When a drone's rotor stops, each blade folds down and must come to rest on a steel peg. Your part holds that peg to the hub's arm.

Measure from the rotor's axis (x, outward) and the hub's middle plane (z, up). The part lies on the arm's flat side. Two M2.5 screws enter there at x = 41.2, z = 1.5 and at x = 47.2, z = −1.8. The peg, 4 mm thick and 20 long, is pressed in square to that side at x = 66.1, z = −25.4. It reaches across, on the rotor's side of the hanging grip.

A blade dropping from level brings about 0.04 J. At 4,000 rpm the 2 g peg itself pulls outward with 0.002 × 0.066 × 419² = 23 N. It works in rain and sun. Every drone has four, which makes 1,200 a year.

All three holes lie in one plane, so a flat plate does the job. I cut it by laser from 4 mm 5052 sheet, which needs no tool and stands the weather once anodised.

The outline is a straight bar from the upper screw to the peg, with a bulge round the second screw. It widens from 6.8 mm at the screw end to 8.8 mm round the peg. The spinning peg is the steady load: 23 N at 24 mm below the second screw is 0.54 N m, about 10 MPa beside that screw's hole. The plate's own pull adds about three quarters as much.

The 4 mm thickness also gives the peg its grip. Its hole is reamed to 3.98 mm, because a cut edge is too rough for a press fit. The screw holes are drilled to 2.7 mm in the same jig, which keeps the peg in place relative to the screws.

CAD program (CadQuery, mm):

```python
"""Rest finger, drawn flat: x is the brief's x, y is the brief's z, and z runs from the arm's side outward through the plate."""

import math
import cadquery as cq

HANG = 7  # a folded blade stands this far off plumb
HINGE_R = 70
HUB_T = 10
FINGER_T = 4
FINGER_SCREWS = ((41.2, 1.5), (47.2, -1.8))
PEG_D = 4
PEG_REACH = 24.7


def polar(r, angle):
    return r * math.cos(math.radians(angle)), r * math.sin(math.radians(angle))


def rim(c, r, angle):
    x, y = polar(r, angle)
    return c[0] + x, c[1] + y


PEG_SPOT = rim(rim((HINGE_R, 0), PEG_REACH, HANG - 90), (HUB_T + PEG_D) / 2, HANG + 180)


def finger_outline():
    (a, ra), (b, rb) = (FINGER_SCREWS[0], 3.4), (PEG_SPOT, 4.4)
    way, spread = math.degrees(math.atan2(b[1] - a[1], b[0] - a[0])), math.degrees(math.acos((ra - rb) / math.dist(a, b)))
    return (
        cq.Workplane("XY")
        .moveTo(*rim(a, ra, way + spread))
        .threePointArc(rim(a, ra, way + 180), rim(a, ra, way - spread))
        .lineTo(*rim(b, rb, way - spread))
        .threePointArc(rim(b, rb, way), rim(b, rb, way + spread))
        .lineTo(*rim(FINGER_SCREWS[1], 3.6, way + 90))
        .close()
    )


finger = (
    finger_outline()
    .extrude(FINGER_T)
    .pushPoints(FINGER_SCREWS)
    .circle(2.7 / 2)
    .cutBlind(FINGER_T)
    .pushPoints([PEG_SPOT])
    .circle((PEG_D - 0.02) / 2)
    .cutBlind(FINGER_T)
)

result = finger
```
